Each wing feather of a research aircraft needs a root piece that lets it swing freely on a pin and can be changed with the feather; at 40 an aircraft, 80 are needed a year. The pin is 1 mm in diameter and stands across a slot 3.6 mm high, lined in places with 0.08 mm film on both faces, and neighbouring pins are as close as 6.5 mm. The quill is 2 mm thick and may be pared, a shrunk sleeve with a 0.22 mm wall and 13 mm long will bind it from 6 mm outside the pin, and lift of 0.23 N acts about 100 mm out.

Eighty small, equal pieces suit PA12 powder printing: they fill a corner of one build, and only the pin hole needs drilling afterwards.

- The eye is 2.8 mm across and 3.1 mm high. In the lined slot that leaves 0.34 mm of height, so it turns freely without much rocking. The hole is drilled 1.1 mm for the 1 mm pin.
- A tongue 2 mm wide and 0.8 mm thick runs out to 17 mm under the quill. The quill meets a matching slope 9 mm long, which gives glue and sleeve a long overlap.
- The quill sits 0.4 mm above the eye's middle. Quill and tongue together are 2.8 mm high and so lie centred, and with the sleeve they measure 3.24 mm, still less than the slot.
- The neck, just before the slope, is the weakest section that is nylon alone: 0.23 × 94 / 2.0 = 11 MPa.

CAD program (FreeCAD, mm):

```python
"""Wing holder."""

import FreeCAD as App
import Part
from FreeCAD import Vector

DRAWN_UNDER = 0.01
EYE_BORE = 1.1 - DRAWN_UNDER
QUILL_D = 2
QUILL_Z = 0.4
QUILL_FROM = 7
EYE_D, EYE_H, TONGUE_L, TONGUE_T = 2.8, 3.1, 17, 0.8
SCARF_L = 9  # each quill is pared to a scarf
SLEEVE_FROM = 6


def block(x, y, z):
    """A box between two values on each axis."""
    return Part.makeBox(x[1] - x[0], y[1] - y[0], z[1] - z[0], Vector(x[0], y[0], z[0]))


def scarf(z):
    """The wedge that is pared off above the scarf."""
    top = Vector(QUILL_FROM, -QUILL_D, z + QUILL_D / 2)
    run = Vector(SCARF_L, 0, -QUILL_D)
    a, b = top - run, top + run * 2
    outline = Part.makePolygon([a, b, Vector(b.x, a.y, a.z), a])
    return Part.Face(outline).extrude(Vector(0, 2 * QUILL_D, 0))


def quill_seat(z):
    """A stub as thick as the quill, running out in a scarf on a tongue."""
    low, start, sides = z - QUILL_D / 2, QUILL_FROM - 2, (-QUILL_D / 2, QUILL_D / 2)
    left, right = Vector(start, sides[0], z), Vector(start, sides[1], z)
    arc = Part.Arc(right, Vector(start, 0, z + QUILL_D / 2), left).toShape()
    trough = Part.makePolygon([left, Vector(start, sides[0], low), Vector(start, sides[1], low), right])
    profile = Part.Face(Part.Wire([arc] + trough.Edges))
    stub = profile.extrude(Vector(TONGUE_L - start, 0, 0)).cut(scarf(z))
    tongue = block((start, TONGUE_L), sides, (low - TONGUE_T, low))
    return stub.fuse(tongue).removeSplitter()


holder = Part.makeCylinder(EYE_D / 2, EYE_H, Vector(0, 0, -EYE_H / 2))
holder = holder.fuse(block((0, SLEEVE_FROM - 0.5), (-EYE_D / 2, EYE_D / 2), (-EYE_H / 2, EYE_H / 2)))
holder = holder.removeSplitter()
holder = holder.fuse(quill_seat(QUILL_Z)).removeSplitter()
holder = holder.cut(Part.makeCylinder(EYE_BORE / 2, EYE_H + 2, Vector(0, 0, -EYE_H / 2 - 1)))

result = holder
Part.show(result)
```
